Under a drone turns the frame that carries its three legs and, on rubber buffers, its camera mount. Design that frame.

Datum: the turning axis, at the frame's underside; angles from the lens, mm.

- Drive flange above: 60 across, 7 thick, facing down, with six M4 threads on a 51 circle. A slip ring's stub, 6 across, comes through the middle.
- Legs below, at 45, 180 and −45°, each centred at radius 138. Their flat tops have M4 threads 7 to each side, at radii 132 and 148, and 4 mm dowels at 127 and 153. Screw heads are 7 across.
- Buffers above, 10 across and 10 high under the mount's plate, each with an M4 stud 10 long: radius 72, at 0, 90, 180 and 270°. The mount's posts, 6 across, hang through at (50, ±12) and (−35, ±35).

Fixed screw heads end 19 above the datum. The worst landing pushes one foot up with 300 N at radius 457. Twenty a year.

A leg's load bends the frame by 300 N x 420 mm = 126 N m beside the hub. Two ribs per leg take it, each 5 mm wide and 16 mm high: 126,000 / 427 mm³ = 295 MPa. That calls for 7075-T6, which yields at about 480. Ribs only 10 mm high would see 756 MPa.

The ribs stand 22 mm apart, so the leg screws' heads fit between them on a 6 mm floor. Dowel holes are 4.02 mm, a sliding fit.

A ring, 5 mm wide and 10 mm high, links the spokes and carries the buffers in threaded 15 mm bosses. The gaps inside it pass the posts. The drive flange drops into a 60 mm recess that centres it and leaves 8.5 mm of metal under its screws.

The frame is milled from one plate. Outline corners have a 4.5 mm radius, so an 8 mm cutter gets round them.

CAD program (CadQuery, mm):

```python
"""Rack."""

import math
import cadquery as cq

CLEAR = {2: 2.4, 2.5: 2.9, 3: 3.4, 4: 4.5}  # clearance holes
PAN_FLANGE_D = 60
RACK_PCD = 51
SLIP_STUB = 6
RACK_T, RACK_SEAT, RACK_HUB, RACK_RING, RING_W = 10, 1.5, 35, 72, 5
RIB_W, RIB_H, SPOKE_W, SPOKE_L, TIP_T = 5, 16, 32, 159, 6  # twin ribs carry each leg
LEGS_AT = (45, 180, -45)
LEG_R = 138
LEG_SCREWS = [(x, y) for x in (-6, 10) for y in (7, -7)]
LEG_DOWELS = [(-11, 0), (15, 0)]
DOWEL_D = 4
DOWEL_SLIP = DOWEL_D + 0.02
BUFFER_BOSS = 15


def polar(r, angle, *z):
    return (r * math.cos(math.radians(angle)), r * math.sin(math.radians(angle)), *z)


def circle_of(r, count, start=0):
    return [polar(r, start + k * 360 / count) for k in range(count)]


def root_point(heading, reach, x, y=0):
    turn = cq.Location((0, 0, 0), (0, 0, 1), heading)
    return (turn * cq.Location((reach + x, y, 0))).toTuple()[0][:2]


def on_legs(body):
    first, *others = [body.rotate((0, 0, 0), (0, 0, 1), heading) for heading in LEGS_AT]
    for other in others:
        first = first.union(other)
    return first


def corners(body):
    """The upright edges at corners, without the circles' seams on the x axis."""
    return body.edges("|Z").filter(lambda e: abs(e.Center().y) > 1)


def pins(points, diameter, height):
    return cq.Workplane("XY").pushPoints(points).circle(diameter / 2).extrude(height)


BUFFERS = circle_of(RACK_RING, 4)


def rack_outline():
    ring = cq.Workplane("XY").circle(RACK_RING + RING_W / 2).circle(RACK_RING - RING_W / 2).extrude(RIB_H)
    spoke = cq.Workplane("XY").rect(SPOKE_L, SPOKE_W, centered=(False, True)).extrude(RIB_H)
    window = cq.Workplane("XY").rect(LEG_R - 17, SPOKE_W - 2 * RIB_W, centered=(False, True)).extrude(RIB_H)
    bridge = cq.Workplane("XY").center(RACK_RING, 0).rect(BUFFER_BOSS + 1, SPOKE_W).extrude(RIB_H)
    body = (
        ring.union(on_legs(spoke))
        .cut(on_legs(window))  # between the twin ribs
        .union(on_legs(bridge))
        .union(cq.Workplane("XY").circle(RACK_HUB).extrude(RIB_H))
        .union(pins(BUFFERS, BUFFER_BOSS, RIB_H))
    )
    return corners(body).fillet(4.5)


def rack_steps():
    """Where the rack is lower than its ribs: along the ring, and at a spoke's tip."""
    ribs = (
        cq.Workplane("XY", origin=(0, 0, RACK_T))
        .pushPoints([(RACK_RING, side * (SPOKE_W - RIB_W) / 2) for side in (1, -1)])
        .rect(RACK_RING, RIB_W)
        .extrude(RIB_H)
    )
    band = (
        cq.Workplane("XY", origin=(0, 0, RACK_T))
        .circle(RACK_RING + 14)
        .circle(RACK_RING - 14)
        .extrude(RIB_H)
        .cut(on_legs(ribs))
    )
    tip = (
        cq.Workplane("XY", origin=(LEG_R, 0, TIP_T))
        .rect(2 * (SPOKE_L - LEG_R + 6), SPOKE_W - 2 * RIB_W)
        .extrude(RIB_H)
        .edges("|Z")
        .fillet(4.5)
    )
    return corners(band).fillet(4.5), on_legs(tip)


RACK_LEG_HOLES, RACK_DOWELS = ([root_point(heading, LEG_R, *point) for heading in LEGS_AT for point in points] for points in (LEG_SCREWS, LEG_DOWELS))

band, tips = rack_steps()
rack = (
    rack_outline()
    .cut(band)
    .cut(tips)
    .cut(cq.Workplane("XY", origin=(0, 0, RACK_T - RACK_SEAT)).circle(PAN_FLANGE_D / 2).extrude(RIB_H))
    .cut(pins([(0, 0)], SLIP_STUB + 0.2, RACK_T))
    .cut(pins(circle_of(RACK_PCD / 2, 6) + RACK_LEG_HOLES, CLEAR[4], RACK_T))
    .cut(pins(RACK_DOWELS, DOWEL_SLIP, TIP_T))
    .cut(pins(BUFFERS, 4, RACK_T))  # M4
)

result = rack
```
